This part hangs a robot's forearm on its elbow bolt. Take the outer face of the forearm's end cap as z = 0, with z towards the hand and y along the bolt.

The 8 mm bolt runs at x = 0, z = -11, between upper-arm cheeks at y = -36 and 24. An angle sensor's module 1 gear, 20° pressure angle, must mesh on a 17 mm pitch radius round the bolt. It does so between y = -35 and -25, on the side away from the hand, over 35° each way.

The cap is 6.4 mm thick, can be reached from inside, and may be cut to suit. It has air windows beyond x = -17 and x = 20.

The bolt pushes the part towards -x with about 80 N for long spells, and 260 N when someone shoves the hand. Indoor use. We need 20 a year.

The load is a side force 11 mm from the cap, so the foot must not peel. A block 18 mm wide and 58 mm long keeps that low: 260 × 11 / (58 × 18² / 6) = 0.9 MPa. The push towards -x opens the joint on the +x side, so a buttress 11 mm high widens the foot there, by 8 mm at the toothed end and 2 mm further on.

The sensor's teeth are part of the block: a 10 mm thick sector of a 34-tooth wheel, centred on the bore. One filament-printed ABS piece therefore holds bolt and teeth in line, with no tooling for 20 a year. It prints standing on the sector, and the 8.3 mm bore is redrilled.

A tapered key, 3 mm high, locates the block in the cap. Glue and two 2.9 × 13 screws from inside hold it. The screws enter 13 - 6.4 = 6.6 mm and end just short of the bore, which begins at 6.85 mm.

The part in build123d (millimetres):

```python
"""Elbow bracket. The elbow's 8 mm bolt passes through it; the sector turns the upper arm's potentiometer."""

from math import acos, cos, pi, radians, sin, tan
from build123d import *

BOLT_HOLE = 8.3
PILOT = 2.3
BRACKET_WIDTH, BRACKET_Y, BRACKET_DEPTH, ELBOW_AXIS = 18, (-35, 23), 21, 11
BRACKET_SCREWS = (-18, 12)
BUTTRESS, BUTTRESS_HEIGHT, BUTTRESS_END = (8, 2), 11, 15  # along the bracket's +x side: how far it stands out at its ends; its height; y where it stops
SECTOR_TEETH, SECTOR_THICK, SECTOR_BACKLASH = 34, 10, 0.15  # of the full wheel, module 1


def rod(start, end, diameter):
    run = Vector(end) - Vector(start)
    return Solid.make_cylinder(diameter / 2, run.length, Plane(origin=start, z_dir=run))


def prism(plane, corners, length, radius=0):
    with BuildPart() as part:
        with BuildSketch(plane) as sketch:
            Polygon(*corners, align=None)
            if radius:
                fillet(sketch.vertices(), radius)
        extrude(amount=length)
    return part.part


def plan(corners, y0, y1, radius=0):
    """An outline in x and z, from y0 to y1."""
    return prism(Plane.XZ.offset(-y1), corners, y1 - y0, radius)


def profile(corners, x0, x1):
    """An outline in y and z, from x0 to x1."""
    return prism(Plane.YZ.offset(x0), corners, x1 - x0)


def mirrored(half):
    """A whole outline from its half at positive x."""
    return [*half, *[(-x, y) for x, y in reversed(half)]]


def gear(module, teeth, backlash, pressure_angle=20, shift=0, root_fillet=0):
    """Involute teeth, each thinned by the backlash; the first is centred on +x."""
    pitch = module * teeth / 2
    base, root, tip = pitch * cos(radians(pressure_angle)), pitch + (shift - 1.25) * module, pitch + (shift + 1) * module
    thick = module * (pi / 2 + 2 * shift * tan(radians(pressure_angle))) - backlash
    involute = lambda r: tan(acos(base / r)) - acos(base / r)
    half = lambda r: thick / (2 * pitch) + involute(pitch) - involute(max(r, base))
    spot = lambda r, angle: (r * cos(angle), r * sin(angle))
    low = max(base, root)
    foot = half(low) * low / root  # the flanks run parallel below the base circle
    radii = [low + (tip - low) * k / 4 for k in range(5)]
    with BuildSketch() as sketch:
        with BuildLine():
            for k in range(teeth):
                mid, step = 2 * pi * k / teeth, 2 * pi / teeth
                for side in (-1, 1):
                    Spline(*[spot(r, mid + side * half(r)) for r in radii])
                    if low > root:
                        Line(spot(root, mid + side * foot), spot(low, mid + side * half(low)))
                Line(spot(tip, mid - half(tip)), spot(tip, mid + half(tip)))
                Line(spot(root, mid + foot), spot(root, mid + step - foot))
        make_face()
        if root_fillet:
            fillet(sketch.vertices().sort_by_distance((0, 0, 0))[: 2 * teeth], root_fillet)
    return sketch.sketch


def bracket_key(play=0):
    return profile([(-7 - play, -0.01), (5 + play, -0.01), (2 + play, 3), (-4 - play, 3)], -4 - play, 4 + play)


half, (y0, y1) = BRACKET_WIDTH / 2, BRACKET_Y
with BuildPart() as part:
    add(plan(mirrored([(half, 0), (half, 3 - BRACKET_DEPTH), (half - 3, -BRACKET_DEPTH)]), y0, y1))
    with BuildSketch(Plane.XZ.offset(-y0)):
        add(Pos(0, -ELBOW_AXIS) * Rot(0, 0, -90) * gear(1, SECTOR_TEETH, SECTOR_BACKLASH))
        Polygon(*mirrored([(11, 0), (11.6, -22), (14, -30)]), align=None, mode=Mode.INTERSECT)
    extrude(amount=-SECTOR_THICK)
    add(prism(Plane.XY.offset(-BUTTRESS_HEIGHT), [(0, y0), (half + BUTTRESS[0], y0), (half + BUTTRESS[1], y0 + 2 * SECTOR_THICK), (half + BUTTRESS[1], BUTTRESS_END), (0, BUTTRESS_END)], BUTTRESS_HEIGHT))
    add(bracket_key())
    add(rod((0, y0, -ELBOW_AXIS), (0, y1, -ELBOW_AXIS), BOLT_HOLE), mode=Mode.SUBTRACT)
    with Locations(*[(0, y, 0) for y in BRACKET_SCREWS]):
        Hole(PILOT / 2, ELBOW_AXIS)

result = part.part
```
